The hip pitch drive of our robot needs a rear cap that is also a bearing pin: the thigh's outer plate turns on it. Datum: the drive's rear face, on its axis; distances run backward.

- Drive: face 96 across, with a rim 67 across and 2 high. Four M3 screws on a 90.5 circle. The heads of the mounting screws begin at 97 across.
- Driver board: 66 across, back face at 3.6. Two plugs enter from one side and need a way in 25 wide, from 20 off the axis outward.
- Their cables, 7 thick and 7.4 apart, run out radially at 7.1. A bar with two M2.5 screws, 22 apart and 43.5 off the axis, must clamp them to the cap.
- Thigh bearing: 25 × 37 × 7, from 15.5 to 22.5.
- Trim round the cap: 84 opening, from 15.3 to 16.5. It goes on after the cap.

Side load at the bearing: 2.3 kN, from a 151 N m peak over 66 mm between bearings. 200 a year.

A plain cap would be a dust cover, but this one carries 2.3 kN, so I turn it from 7075 bar in one piece with its pin.

The dome is 70 across with a 1.5 mm wall. It fits over the drive's rim and ends at 15, just ahead of the trim. At the dome's root the load bends it with 2.3 kN × 15.4 mm = 35 N m. On a section modulus of 5,400 mm³ that is 6.5 MPa, and the plug window takes away only about an eighth of the ring.

The end wall is 4 mm thick, because the pin stands in its middle. This wall is the most stressed place: the load bends it with 2.3 kN × 6 mm = 13.8 N m. The plug window cuts through it too, from 19 off the axis outward. Even if all of that enters as bending round the pin's shoulder, and only on the half away from the window, it peaks at 2 × 13.8 N m / (π × 13.7 mm) = 641 N mm per mm, or 240 MPa in 4 mm, about half the yield strength of 7075-T6. The pin is 25.01 across, a light press in the bearing, with a 27.4 shoulder that touches only the inner ring.

The flange is 3.6 thick, so the cables lie on it at the height of their plugs and the bar clamps them without a bend. The window is 26 wide and begins 19 off the axis, clear of the pin.

The model, in build123d:

```python
"""Large trunnion cap. z = 0 is the drive's output face; the brief's datum, the drive's rear face, is at z = -57, and backward is -z."""

import math
from collections import namedtuple
from build123d import *

RING_FIT = 0.01  # by so much a rolling bearing's seats are tight
LEAD = 0.5  # lead-in chamfer
PITCH = {2: 0.4, 2.5: 0.45, 3: 0.5, 4: 0.7, 5: 0.8, 6: 1, 8: 1.25}
CLEAR = {2: 2.4, 2.5: 2.9, 3: 3.4, 4: 4.5, 5: 5.5, 6: 6.6}
BEARINGS = {"6800": (10, 19, 5), "6802": (15, 24, 5), "6805": (25, 37, 7), "6900": (10, 22, 6), "6901": (12, 24, 6), "NJ202": (15, 35, 11)}
Drive = namedtuple("Drive", "name d length nose mount flange bolt_circle bolt bolt_angles out_d out_circle out_screw out_thread dowel dowel_length pilot "
                            "seal bearing_at bearing presser_circle ring gears key cover stator stator_bore stack hub rotor_bearing shaft_bore cap_circle dome board lead_hole")
Gears = namedtuple("Gears", "module ring suns planets faces")  # teeth of the ring; then for the output stage and the motor's stage: the sun's teeth, planets, face width
LARGE = Drive("Large", d=96, length=69, nose=2, mount=47, flange=112, bolt_circle=104, bolt=4, bolt_angles=range(0, 360, 45),
              out_d=64, out_circle=48, out_screw=6, out_thread=10, dowel=5, dowel_length=10, pilot=24, seal=72, bearing_at=6, bearing=(60, 76, 8), presser_circle=86,
              ring=81, gears=Gears(0.8, 90, (30, 18), (5, 3), (7.5, 4)), key=6, cover=82.5,
              stator=85, stator_bore=62, stack=18, hub=54, rotor_bearing="6802", shaft_bore=8, cap_circle=90.5, dome=70, board="Large", lead_hole=(-27.5, 13))
MEDIUM = Drive("Medium", d=80, length=66, nose=2, mount=40, flange=98, bolt_circle=89, bolt=5, bolt_angles=range(45, 360, 90),
               out_d=54, out_circle=36, out_screw=5, out_thread=9, dowel=4, dowel_length=8, pilot=16, seal=62, bearing_at=6, bearing=(50, 66, 8), presser_circle=71.5,
               ring=67, gears=Gears(0.5, 120, (40, 24), (5, 3), (7.5, 4)), key=5, cover=68.5,
               stator=70, stator_bore=50, stack=15, hub=43, rotor_bearing="6800", shaft_bore=6, cap_circle=75, dome=46, board="Small", lead_hole=(-22, 13))
CAP_ANGLES = range(45, 360, 90)
SHIELD = 2
CAP_WALL = 1.5
CAP_END = 1
BOARD_T = 1.6
GEAR_CASE, GEAR_COVER_T, COIL_END = 15, 2.5, 1.75  # lengths along the axis; the coils stand out of the iron by COIL_END
PRESSER_LAP, PRESSER_GAP = 1.5, 0.1  # the presser flange is centred on the output bearing, and stands clear of the housing so that it clamps
PLUG_WINDOW = {"Large": (26, 19), "Small": (20, 11)}  # wide, and where it begins
CLAMP_SCREW_Y = 11
INNER_PLATE = (-46, -35)
OUTER_PLATE = (39, 46)
TRUNNION_LIP = 1.5
CUT = Mode.SUBTRACT


def top(z):
    """Sketch plane (x, y); it extrudes upward."""
    return Plane.XY.offset(z)


def circle_of(at, diameter, angles, z=0):
    return [at * Rot(0, 0, a) * Pos(diameter / 2, 0, z) for a in angles]


def flipped(places):
    return [p * Rot(180, 0, 0) for p in places]


def face_of(edges):
    face = Face(Wire(edges))
    return face if face.normal_at().Z > 0 else -face


def outline(*corners):
    """A polygon of (u, v) or (u, v, corner radius)."""
    points, runs = [Vector(c[0], c[1]) for c in corners], []
    for k, (corner, p) in enumerate(zip(corners, points)):
        a, b = (points[k - 1] - p).normalized(), (points[(k + 1) % len(points)] - p).normalized()
        r, half = corner[2] if len(corner) > 2 else 0, math.radians(a.get_angle(b)) / 2
        runs.append((p + a * (r / math.tan(half)), p + (a + b).normalized() * (r / math.sin(half) - r), p + b * (r / math.tan(half))) if r else (p,))
    edges = []
    for before, run in zip(runs[-1:] + runs, runs):
        edges += [Edge.make_line(before[-1], run[0])] if (run[0] - before[-1]).length > 1e-6 else []
        edges += [Edge.make_three_point_arc(*run)] if len(run) == 3 else []
    return face_of(edges)


def oblong(u0, u1, v0, v1, r=0):
    return outline((u0, v0, r), (u1, v0, r), (u1, v1, r), (u0, v1, r))


def half_section(*corners):
    """Half the section of a round piece, from (diameter, z) or (diameter, z, chamfer)."""
    points, cut = [Vector(c[0] / 2, 0, c[1]) for c in corners], []
    for k, (corner, p) in enumerate(zip(corners, points)):
        near = (points[k - 1], points[(k + 1) % len(points)])
        cut += [p + (q - p).normalized() * corner[2] for q in near] if len(corner) > 2 else [p]
    return Face(Wire.make_polygon(cut))


def round_solid(*corners):
    return Solid.revolve(half_section(*corners), 360, Axis.Z)


def sink(places, *steps):
    """Cuts a round hole of (diameter, depth) steps at each place, against its z axis."""
    corners = [(d, -depth) for d, depth in steps]
    with Locations(*places):
        add(round_solid((0, corners[0][1]), *corners, *([(0, corners[-1][1])] if corners[-1][0] else [])), mode=CUT, clean=False)


def holes(places, d, depth, lead=0):
    sink(places, *([(d + 2 * lead, 0)] if lead else []), (d, lead), (d, depth))


def tapped(places, d, depth, through=False, runout=3):
    """Threads, drawn at their major diameter; a blind one runs on as its core hole."""
    core, floor = d - PITCH[d], depth + runout * PITCH[d]
    sink(places, (d, 0), (d, depth), *([] if through else [(core, depth), (core, floor), (0, floor + 0.18 * core)]))


def seats(name):
    """Shaft, bore and width for a rolling bearing."""
    bore, outside, width = BEARINGS[name]
    return bore + RING_FIT, outside - RING_FIT, width


Stations = namedtuple("Stations", "bearing face ring cover stator stator_end end shield board")


def stations(drive):
    """Where each part of a drive begins, from the output face back; face is the housing's."""
    bearing = -drive.bearing_at
    ring = bearing - drive.bearing[2]
    stator = ring - GEAR_CASE - GEAR_COVER_T
    end = stator - drive.stack - 2 * COIL_END - 2
    return Stations(bearing, bearing - PRESSER_LAP - PRESSER_GAP, ring, ring - GEAR_CASE, stator, end + 2, end, end - SHIELD, end - 2 * SHIELD)


def cap_screw(drive):
    return 2.5 if drive is MEDIUM else 3


def clamp_seat(drive):
    """Where a cable clamp stands on the cap, ahead of the plug."""
    return Pos(drive.cap_circle / 2 - 1.8, 0, stations(drive).board - BOARD_T) * Rot(180, 0, 0)


def clamp_screws(at, lift=0):
    return [at * Pos(0, s * CLAMP_SCREW_Y, lift) for s in (1, -1)]


drive = LARGE
trunnion = ("6805", OUTER_PLATE[1] - TRUNNION_LIP - INNER_PLATE[1] - LARGE.length)
clamp = True

at, back, inside = stations(drive), -drive.length, drive.dome - 2 * CAP_WALL
tail, flange = [(drive.dome, back, LEAD), (0, back)], at.board - BOARD_T * clamp
if trunnion:
    bore, outside, width = seats(trunnion[0])
    end = back - trunnion[1]
    tail = [(drive.dome, end + width + 0.5, LEAD), (bore + 2.4, end + width + 0.5), (bore + 2.4, end + width), (bore, end + width), (bore, end, LEAD), (0, end)]
with BuildPart() as cap:
    revolve(half_section((inside, at.shield, 0.3), (drive.d, at.shield), (drive.d, flange, 0.3), (drive.dome, flange), *tail, (0, back + CAP_END), (inside, back + CAP_END)))
    holes(flipped(circle_of(Pos(), drive.cap_circle, CAP_ANGLES, flange)), CLEAR[cap_screw(drive)], at.shield - flange)
    wide, begins = PLUG_WINDOW[drive.board]
    extrude(top(at.board - BOARD_T) * oblong(begins, drive.dome, -wide / 2, wide / 2, 3.5), -drive.length, mode=CUT)  # for the plugs
    if clamp:
        tapped(clamp_screws(clamp_seat(drive)), 2.5, at.shield - flange, through=True)

result = cap.part
```
